Four of these carry and guide a greenhouse robot on two heating pipes; two of them also drive it. 400 are needed a year.

- Axle: 40 mm seat with a 12 × 8 × 40 mm key, 300 rpm, up to 78 N m.
- Along the axle the roller shares the 80 mm between two stops with a 15 mm ring. Datum: its inboard end face.
- Pipe: steel, 45 or 51 mm in diameter, its centre 29 to 34 mm outboard of the datum. The roller must keep the robot from wandering sideways.
- Speed on the pipe: 100 m/min or more.
- Off the pipes, the axle's centre is 90 mm above concrete, which the roller must clear by 10 mm. A 45 mm pipe on that concrete must lift the robot by 10 mm or more.
- Load: 2.65 kN radially. Wet surroundings.

Speed and lift set the tread. At 120 mm it runs 300 × π × 0.12 = 113 m/min. It hangs 30 mm above the concrete, so a 45 mm pipe lifts the robot 15 mm.

A 150 mm flange on the outboard side guides it and still clears the concrete by 15 mm. Its inner face leans from 55 mm at the tread to 58 mm at the rim. A 51 mm pipe at its outermost place then has about 1 mm of room, and a 3 mm fillet fills the root.

A round pipe touches a cylinder on a very small patch, so I take steel: C45, turned from a billet, then broached and zinc plated. If one roller takes the whole 78 N m, the key pushes with 3.9 kN, about 46 MPa on its straight flank in the hub, 28 mm long and 3 mm high, which C45 bears easily. The width is the 65 mm that the ring leaves.

The part in build123d (millimetres):

```python
"""Rail roller."""

from build123d import *

AXLE_D = 30
RAIL_SEAT = 40
TREAD_D = 120
FLANGE_D = 150
ROLLER_W = 65
FLANGE_W = 10
KEYS = {25: (8, 7, 4), 30: (8, 7, 4), 40: (12, 8, 5)}
HUB_KEYWAY = 3.3
CUT = Mode.SUBTRACT


def block(xs, ys, zs, mode=Mode.ADD):
    with Locations((sum(xs) / 2, sum(ys) / 2, sum(zs) / 2)):
        Box(abs(xs[1] - xs[0]), abs(ys[1] - ys[0]), abs(zs[1] - zs[0]), mode=mode)


def outline(*corners, plane=Plane.XY):
    """A face through corners (u, v) or (u, v, fillet radius)."""
    with BuildSketch(plane) as face:
        with BuildLine():
            Polyline(*[c[:2] for c in corners], close=True)
        make_face()
        for u, v, radius in (c for c in corners if len(c) == 3):
            fillet(face.vertices().sort_by_distance((u, v, 0))[0], radius)
    return face.sketch


def turned(*corners, mode=Mode.ADD):
    """Revolves the half section (r, z) about z."""
    revolve(outline(*corners, plane=Plane.XZ), Axis.Z, mode=mode)


def keyway(shaft=AXLE_D):
    block((0, shaft / 2 + HUB_KEYWAY), (-KEYS[shaft][0] / 2, KEYS[shaft][0] / 2), (-200, 200), CUT)


r, tread, flange, root = RAIL_SEAT / 2, TREAD_D / 2, FLANGE_D / 2, ROLLER_W - FLANGE_W
with BuildPart() as roller:
    turned((r, 1), (r + 1, 0), (tread - 3, 0), (tread, 3), (tread, root, 3), (flange, root + 3, 2), (flange, ROLLER_W - 1), (flange - 1, ROLLER_W), (r + 1, ROLLER_W), (r, ROLLER_W - 1))
    keyway(RAIL_SEAT)

result = roller.part
```
